- Swings the thumb of a prosthetic hand through 90°, driven by a pinion at 3:1.
- Pinion: 13 teeth, module 0.5, 20°, profile shift +0.4, hardened, 4.7 mm wide. Centre distance 13.0 mm.
- Shaft: 12 mm. Between shaft and gear sits a tolerance ring, 12 x 14 x 4 mm, that slips at 1.4 to 1.7 N m and so protects the motor. It needs a smooth, hard, round seat.
- Axial room: 4.1 mm, from a shoulder on the shaft to the flange of a bush.
- Play in the teeth is felt at the thumb, so keep it small.
- Some grease; moisture possible. 200 a year.

Ratio and pinion settle the teeth: 39 of them at module 0.5. The pitch radii then add up to exactly 13.0 mm, so the pinion's shift of +0.4 has to be balanced by -0.4 here. The teeth are thinned by 0.04 mm for backlash and no more.

When the ring slips at 1.7 N m, the teeth carry 1,700 / 9.75 = 174 N. On a face 4 mm wide that is roughly 250 MPa at the root. Between the flanks it is a pressure of some 1,400 MPa, and that means too much wear for a soft gear against a hard pinion. I take 420 stainless: turned, hobbed, then hardened to 48 HRC.

The bore is 14 mm and ground after hardening, because the slip torque depends on its size and roundness. Sharp edges would shave the ring's waves when the gear is pushed over them, which alters that torque, so the bore has a chamfer of 0.3 mm x 45° at both ends. Between bore and tooth roots 1.9 mm of rim remains, and 1.6 mm at the mouths of the chamfers, so the ring's pressure doesn't distort the teeth much. The width of 4 mm leaves 0.1 mm of axial play. Between the chamfers 3.4 mm of ground bore remains, less than the ring's 4 mm. That is enough as long as the ring's waves are no longer than this; they end short of its edges, in plain rims that lie on the shaft.

CAD program (CadQuery, mm):

```python
"""Swing gear."""

import math
import cadquery as cq


def polar(radius, angle):
    return (radius * math.cos(math.radians(angle)), radius * math.sin(math.radians(angle)))


GEAR_W = 4
MODULE = 0.5
GEAR_TEETH = 39
PINION_SHIFT = 0.4
BACKLASH = 0.04
GEAR_BORE = 14
LEAD_IN = 0.3


def gear_outline(teeth, shift):
    """Involute teeth of 20 degrees, the first on the x axis."""
    pitch = MODULE * teeth / 2
    base, root, tip = pitch * math.cos(math.radians(20)), pitch + (shift - 1.25) * MODULE, pitch + (shift + 1) * MODULE
    roll = lambda r: math.degrees(math.tan(math.acos(min(base / r, 1))) - math.acos(min(base / r, 1)))
    half = lambda r: 90 / teeth + math.degrees((shift * MODULE * math.tan(math.radians(20)) - BACKLASH / 2) / pitch) + roll(pitch) - roll(r)
    radii, foot = (max(base, tip - 2 * MODULE), tip - MODULE, tip), half(root) + math.degrees(0.2 * MODULE / root)
    outline = cq.Workplane("XY").moveTo(*polar(root, -foot))
    for k in range(teeth):
        at = 360 * k / teeth
        rise, fall = [polar(r, at - half(r)) for r in radii], [polar(r, at + half(r)) for r in radii[::-1]]
        if k > 0:
            outline = outline.lineTo(*polar(root, at - foot))
        outline = (
            outline.lineTo(*rise[0])
            .threePointArc(rise[1], rise[2])
            .lineTo(*fall[0])
            .threePointArc(fall[1], fall[2])
            .lineTo(*polar(root, at + foot))
        )
    return outline.close()


result = (
    gear_outline(GEAR_TEETH, -PINION_SHIFT)
    .extrude(GEAR_W)
    .faces(">Z")
    .workplane(origin=(0, 0, 0))
    .hole(GEAR_BORE)
    .edges()
    .filter(lambda e: e.Length() > GEAR_BORE)
    .chamfer(LEAD_IN)  # both ends of the bore, to slide over the ring's waves
)
```
